- Inside a handheld welder's motor, a fan sucks air along the windings and throws it out sideways. A partition must lead the air into the fan's middle and stop spent air from going round again.
- Distances in mm, rearward from the gear cover's flat face:
  - 3 to 12: fan, Ø68, turning at 4,660 rpm, blades from Ø42 to Ø66
  - 15: floors of four notches in the motor frame
  - 20: winding ends, on a 380 V supply
- The frame is a square tube, 80 mm outside with 22 mm corner radii, 72 mm inside and bored out to Ø73.9. The notches open its four corners from there to the cover and leave a leg 26 mm wide in the middle of each side. The air leaves through them.
- Four M5 rods run through the corners, on an 80.5 mm circle.
- It must not rattle or turn.
- 1,000 a year are wanted.

A 2 mm plate fills the frame's inside with 0.2 mm of play, about 1 mm where the sides are bored out, and reaches out through the four notches to the frame's outer corners. There it rests on the notch floors, 1 mm behind the fan. The legs, with 0.2 mm at each side, keep it from turning.

The round hole is Ø48. The blades begin at Ø42, so the plate covers all but their innermost 3 mm, and air can hardly slip back past them.

Four feet, 12.7 mm long, reach forward to the gear cover. Cover and notch floors trap the part, so it needs no screws. A part that fills the 15 mm between them exactly won't do: if part and notches each stray by 0.1 mm, it rattles with 0.2 mm of play or holds the frame 0.2 mm off the cover. So each foot ends in a pointed rib, 0.6 mm high and 2 mm long, which the cover crushes by 0.1 to 0.5 mm as the rods draw the frame against it. Each foot is 10 mm wide in an outlet about 38 mm across, and stands outside its rod, where the air is already disturbed. They taper by 1° a side for the mould.

I mould it in flame-retardant PA6-GF30. The winding ends are only 5 mm away, and a metal plate there would need insulating. Four Ø5.5 holes pass the rods.

CAD program (CadQuery, mm):

```python
"""Fan baffle. Leads the air into the fan's eye; four feet on the cover hold it in the frame's notches.

z = 0 is the plate's rear face, 15 mm behind the gear cover's flat face, and z points forward to the cover.
BAFFLE_X and COVER_X count forward from the rear of the welder's handle.
"""

import cadquery as cq

GAP = 0.2  # between plate and motor frame
BAFFLE_X = 261
MOTOR_FRAME, MOTOR_FRAME_RADIUS, MOTOR_FRAME_WALL, MOTOR_LEG = 80, 22, 4, 26
MOTOR_CIRCLE = 80.5
FAN_EYE = 48
BAFFLE = 2
COVER_X = 276
RIB, CRUSH = 0.6, 0.3  # height of the pointed rib on each foot, and how far the cover crushes it

result = (
    cq.Workplane("XY")
    .box(MOTOR_FRAME, MOTOR_FRAME, BAFFLE, centered=(True, True, False))
    .edges("|Z")
    .fillet(MOTOR_FRAME_RADIUS)
    # room for the frame's four legs
    .faces(">Z")
    .workplane(origin=(0, 0, 0))
    .polarArray(MOTOR_FRAME / 2, 0, 360, 4)
    .rect(2 * (MOTOR_FRAME_WALL + GAP), MOTOR_LEG + 2 * GAP)
    .cutThruAll()
    # fan's eye
    .faces(">Z")
    .workplane(origin=(0, 0, 0))
    .hole(FAN_EYE)
    # holes for the M5 rods
    .faces(">Z")
    .workplane(origin=(0, 0, 0))
    .polarArray(MOTOR_CIRCLE / 2, 45, 360, 4)
    .hole(5.5)
    # feet
    .faces(">Z")
    .workplane(origin=(0, 0, 0))
    .polarArray(MOTOR_CIRCLE / 2 + 4.8, 45, 360, 4)
    .slot2D(10, 1.7, 90)
    .extrude(COVER_X - BAFFLE_X - BAFFLE + CRUSH - RIB, taper=1)
    # crush ribs on the feet
    .faces(">Z")
    .workplane(origin=(0, 0, 0))
    .polarArray(MOTOR_CIRCLE / 2 + 4.8, 45, 360, 4)
    .rect(0.8, 2)
    .extrude(RIB, taper=30)
)
```
